Small parts would fall through or roll off a parts washer's work shelf, so they are washed in a loose basket, 20,000 a year, that the user sets down anywhere on the shelf. It holds at least 0.9 litre, up to 5 kg of steel parts 6 mm thick and larger, and lets degreaser run out freely onto the flat shelf, which has 6 mm holes 24 mm apart in its middle. The shelf measures 450 x 472 mm, and with the washer's lid shut the lowest part above it, the bendable spout and the lid stay's bracket aside, hangs at 47 mm. The bracket, on the tank's rear wall, comes down to 28 mm above the shelf and, 44 mm up, reaches about 12 mm in over its back edge.

The 47 mm overhead sets the height, so the basket is wide and shallow: 200 x 130 mm and 42 mm deep, about one litre. With its skids it stands 44 mm high and clears the lid's parts by 3 mm wherever it is put. Pushed right back, its brim comes to rest against the stay's bracket, which does no harm.

It is drawn from 0.8 mm steel DC01, in one piece with 22 mm corners, and powder coated. A mesh basket would drain as well, but has many wire joints for small parts to catch in.

The floor has 40 holes of 5 mm, and each long side seven slots 4 mm wide, so 6 mm parts stay in. A floor flat on the shelf would close most of its own holes, so two pressed skids, outside the field of holes, lift it 2 mm. A 9 mm brim stiffens the edge and gives the fingers a hold.

The model, in CadQuery:

```python
"""Basket."""

from math import radians, tan
import cadquery as cq

BASKET_L = 200
BASKET_W = 130
BASKET_H = 42
BASKET_CORNER = 22
BASKET_BRIM = 9
BASKET_HOLE, BASKET_PITCH, BASKET_HOLES, BASKET_SLOT, BASKET_SLOTS = 5, 20, (8, 5), (4, 22), 7
SKID_X, SKID_L, SKID_W, SKID_H = 83, 80, 4, 2
THIN = 0.8


def rounded_block(length, width, corner, height, z=0):
    """A block with rounded upright edges, standing on the given height."""
    return (
        cq.Workplane("XY", origin=(0, 0, z))
        .box(length, width, height, centered=(True, True, False))
        .edges("|Z")
        .fillet(corner)
    )


def pan(length, width, corner, depth, t, r, brim, brim_r):
    """A drawn pan, open upward, with the outside of its floor on z = 0; brim is the outline of its flange."""

    def rim(z):
        return cq.selectors.BoxSelector(
            (-length / 2 - 1, -width / 2 - 1, z - 0.1),
            (length / 2 + 1, width / 2 + 1, z + 0.1),
            boundingbox=True,
        )

    cavity = (
        rounded_block(length - 2 * t, width - 2 * t, corner - t, depth, t)
        .faces("<Z")
        .edges()
        .fillet(r)
    )
    return (
        rounded_block(length, width, corner, depth)
        .faces("<Z")
        .edges()
        .fillet(r + t)
        .union(rounded_block(*brim, t, depth - t))
        .edges(rim(depth - t))
        .fillet(brim_r)
        .cut(cavity)
        .edges(rim(depth))
        .fillet(brim_r + t)
    )


def basket_pressing():
    brim = (BASKET_L + 2 * BASKET_BRIM, BASKET_W + 2 * BASKET_BRIM, BASKET_CORNER + BASKET_BRIM)
    basket = pan(BASKET_L, BASKET_W, BASKET_CORNER, BASKET_H, THIN, 6, brim, 4)

    # two skids keep its floor off the shelf
    slope = 55
    run = SKID_H * tan(radians(slope))
    skids = (
        cq.Workplane("YX")
        .pushPoints([(0, -SKID_X), (0, SKID_X)])
        .slot2D(SKID_L + 2 * run, SKID_W + 2 * run)
        .extrude(SKID_H, taper=slope)
    )
    return basket.union(skids).cut(skids.translate((0, 0, THIN)))


holes = (
    cq.Workplane("XY", origin=(0, 0, -BASKET_H / 2))
    .rarray(BASKET_PITCH, BASKET_PITCH, *BASKET_HOLES)
    .circle(BASKET_HOLE / 2)
    .extrude(BASKET_H)
)
slots = (
    cq.Workplane("XZ", origin=(0, 0, BASKET_H / 2))
    .rarray(BASKET_PITCH, BASKET_PITCH, BASKET_SLOTS, 1)
    .slot2D(BASKET_SLOT[1], BASKET_SLOT[0], 90)
    .extrude(BASKET_W, both=True)
)

result = basket_pressing().cut(holes).cut(slots)
```
